- Purpose: on a short circuit in a breaker pole, somewhere between 200 and 400 A, pull a steel latch plate down at once.
- Datum: case front x 0, load end y 0, pole's middle z 0.
- Carried by a current-bearing bimetal strip, 7 mm wide, y 31.6 to 32.4. The strip must stay free to curl as it heats.
- The strip has a side flag from x 39 to 46, out to z −9.5, at the same height.
- Latch plate: 7.8 mm wide from x 15 on, lower face y 36.05. It must be able to pass down between whatever attracts it.
- The case floor is at y 28.3 up to x 30, then falls slightly.
- No pull may remain without current.
- 600,000 a year, in indoor air.

Current in the strip already makes a field; a steel U round it leads that field to the latch plate. DC01 is soft magnetically, so the pull fades with the current.

The yoke is 1.5 mm thick and its back 20.4 mm long. Its poles stand 8.8 mm apart, which leaves 0.5 mm each side of the 7.8 mm plate. They overlap the plate's lower face by 0.1 mm, so it is drawn in between them rather than onto them. I estimate pull-in at about 320 A, to be tested.

The back stops at x 36.9, short of the flag. Above it the poles run on as noses 4.5 mm long and 3 mm high, which adds pole length over the plate and passes over the flag.

A single raised pad, 1.6 mm across and 0.7 mm high, takes the weld. The rest stands off, so the strip can curl.

One progressive die forms pad, outline and both bends; nickel follows after welding.

CAD program (build123d, mm):

```python
"""Magnet. X and Z are the brief's; Y 0 is the inner face of the back, at the brief's y 30.9."""

from build123d import *

ARMATURE_AT = (10.2, 36.8)
ARMATURE_T = 1.5
BIMETAL_Y = 31.6
MAGNET_T, MAGNET_R, MAGNET_ENDS = 1.5, 1.2, (16.5, 36.9)
POLE_NOSE_L, POLE_NOSE_H = 4.5, 3  # the poles reach on over the flag
PAD_X, PAD_D, PAD_H = 30, 1.6, 0.7  # the magnet's one weld; it stands off, so that the bimetal can curl
MAGNET_Y = BIMETAL_Y - PAD_H
WAIST_Z, MAGNET_GAP, POLE_LAP = 3.9, 0.5, 0.1  # the armature's waist is drawn in between the poles from about 320 A


def outline(corners):
    """A face from corners (x, y), or (x, y, radius) where they are rounded."""
    with BuildSketch() as sketch:
        Polygon(*[c[:2] for c in corners], align=None)
        for x, y, radius in [c for c in corners if len(c) == 3]:
            fillet(sketch.vertices().sort_by_distance((x, y, 0))[0], radius)
    return sketch.face()


def flange(origin, along, up, width, thickness, radius, corners):
    """A square bend from a sheet's edge, and the flat beyond it (x along the edge, y on from the bend)."""
    edge = Plane(origin, x_dir=along, z_dir=up)  # on the sheet's inner face; y points off the edge
    with BuildPart() as bent:
        with BuildSketch(Plane.XZ):
            with Locations((0, -thickness / 2)):
                Rectangle(width, thickness)
        revolve(axis=Axis((0, 0, radius), (1, 0, 0)), revolution_arc=90)
        with BuildSketch(Plane.XZ.offset(-radius)):
            add(outline([(c[0], c[1] + radius, *c[2:]) for c in corners]))
        extrude(amount=thickness, dir=(0, 1, 0))
    return bent.part.moved(edge.location)


MAGNET_L, MAGNET_X, MAGNET_BEND = MAGNET_ENDS[1] - MAGNET_ENDS[0], sum(MAGNET_ENDS) / 2, WAIST_Z + MAGNET_GAP - MAGNET_R
POLE_H, POLE_END = ARMATURE_AT[1] - ARMATURE_T / 2 + POLE_LAP - MAGNET_Y - MAGNET_R, MAGNET_L / 2 + POLE_NOSE_L
POLE_TOP = [(MAGNET_L / 2, POLE_H - POLE_NOSE_H, 0.8), (POLE_END, POLE_H - POLE_NOSE_H, 0.8), (POLE_END, POLE_H, 0.8), (-MAGNET_L / 2, POLE_H, 0.8)]


def magnet_pole(way):
    """A pole's flat, with its nose towards way."""
    return [(-MAGNET_L / 2, 0), (MAGNET_L / 2, 0), *[(way * x, y, r) for x, y, r in POLE_TOP[::way]]]


# a soft-iron yoke that only the pole's current magnetises
with BuildPart() as magnet:
    with Locations((MAGNET_X, -MAGNET_T / 2)):
        Box(MAGNET_L, MAGNET_T, 2 * MAGNET_BEND)
    for way in (1, -1):
        add(flange((MAGNET_X, 0, way * MAGNET_BEND), (-way, 0, 0), (0, 1, 0), MAGNET_L, MAGNET_T, MAGNET_R, magnet_pole(-way)))
    for y, mode in ((0, Mode.ADD), (-MAGNET_T, Mode.SUBTRACT)):
        with Locations(Plane((PAD_X, y + PAD_H / 2, 0), z_dir=(0, 1, 0))):
            Cone(PAD_D / 2 + PAD_H, PAD_D / 2, PAD_H, mode=mode)

result = magnet.part
```
